This shaft swings a welding torch up to 18° either way; 300 are needed a year. Along its axis from the rear face of the head plate, it carries a stop vane 6 mm thick with a 9 mm square hole from −8 to −2 mm, held by an M4 × 8 screw and washer; 12 × 28 × 8 mm bearings from 2 and from 31 mm; a gear wheel with a 12 mm bore from 10 to 23 mm and a 4 × 4 × 10 mm key, the square standing 30° round from that key; a lip seal for 12 mm from 44.5 to 49.5 mm; and an insulating sleeve with a 12.1 mm bore from 50.5 to 75.5 mm, which a live torch clamp grips up to 74 mm. The wheel delivers 5 N m at most, all of it reaching the vane when that meets its stop, and the torch hangs at 64 mm with 30 N.

Wheel, bearings, seal and sleeve all ask for 12 mm, so the shaft is 12 mm nearly throughout, turned from stainless 303. That resists rust under the seal and cuts easily.

One collar, 16 mm in diameter from 23 to 31 mm, separates the wheel from the front bearing and locates both. Everything else slides on from the two ends.

At the rear the shaft is milled to the 9 mm square, which ends 0.4 mm inside the vane, so the washer clamps the vane and not the shaft. This is also the weakest section: 5,000 / (0.208 × 9³) = 33 MPa, slightly more with the M4 hole. The torch adds little: 30 N at 29 mm from the front bearing's middle is 0.9 N m, or 5 MPa.

At the torch end the shaft stops at 72 mm, 3.5 mm inside the sleeve's end. That keeps its bare metal away from the live clamp.

The part in CadQuery (millimetres):

```python
"""Weave shaft."""

import cadquery as cq

PITCH = {3: 0.5, 4: 0.7, 5: 0.8, 6: 1, 8: 1.25, 10: 1.5}
B6001 = (12, 28, 8)
WHEEL_KEYWAY = (4, 7.8)
LEAD_IN = 0.5
SLIP = 0.03
HEAD_T = 9
CASE_T = 22
STEPPER_ANGLE = 210
FRONT_BEARING_X = HEAD_T + CASE_T
WHEEL_HUB = (10, 23)
WHEEL_KEY = (cq.Plane((B6001[0] / 2, 0, 16.5), xDir=(0, 0, 1), normal=(1, 0, 0)), 10, WHEEL_KEYWAY[0], 2.5)
VANE_X = -2
VANE_T = 6
VANE_SQUARE = 9
VANE_THREAD = (4, 9)
SPLIT_X = (54, 74)
WEAVE_STEPS = [(B6001[0], VANE_X - VANE_T + 0.4, WHEEL_HUB[1]), (16, WHEEL_HUB[1], FRONT_BEARING_X), (B6001[0], FRONT_BEARING_X, SPLIT_X[1] - 2)]


def drill(at, d, depth):
    return cq.Workplane("XY", origin=at).circle(d / 2).extrude(depth)


def tap(at, d, depth):
    """A blind thread, with its core hole three pitches deeper."""
    return drill(at, d, depth).union(drill(at, d - PITCH[d], depth + 3 * PITCH[d]))


def spin(points):
    """A half section (radius, z) revolved about z."""
    return cq.Workplane("XZ").polyline(points).close().revolve(360, (0, 0, 0), (0, 1, 0))


def turned(steps, edge=LEAD_IN):
    """Steps (diameter, from, to) along z, chamfered at both ends."""
    points = [(d / 2, z) for d, *ends in steps for z in ends]
    (r0, z0), (r1, z1) = points[0], points[-1]
    points = [(r0 - edge, z0), (r0, z0 + edge), *points[1:-1], (r1, z1 - edge), (r1 - edge, z1)]
    return spin([(0, z0), *points, (0, z1)])


def slot(plane, length, width, depth):
    """A round-ended slot along the plane's x, sunk against its normal."""
    return cq.Workplane(plane).slot2D(length, width).extrude(-depth)


d, end, _ = WEAVE_STEPS[0]
square = (
    cq.Workplane("XY", origin=(0, 0, end))
    .transformed(rotate=(0, 0, -STEPPER_ANGLE))
    .circle(d)
    .rect(VANE_SQUARE - SLIP, VANE_SQUARE - SLIP)
    .extrude(VANE_X - end)
)
shaft = (
    turned(WEAVE_STEPS)
    .cut(slot(*WHEEL_KEY))
    .cut(square)
    .cut(tap((0, 0, end), *VANE_THREAD))
)

result = shaft
```
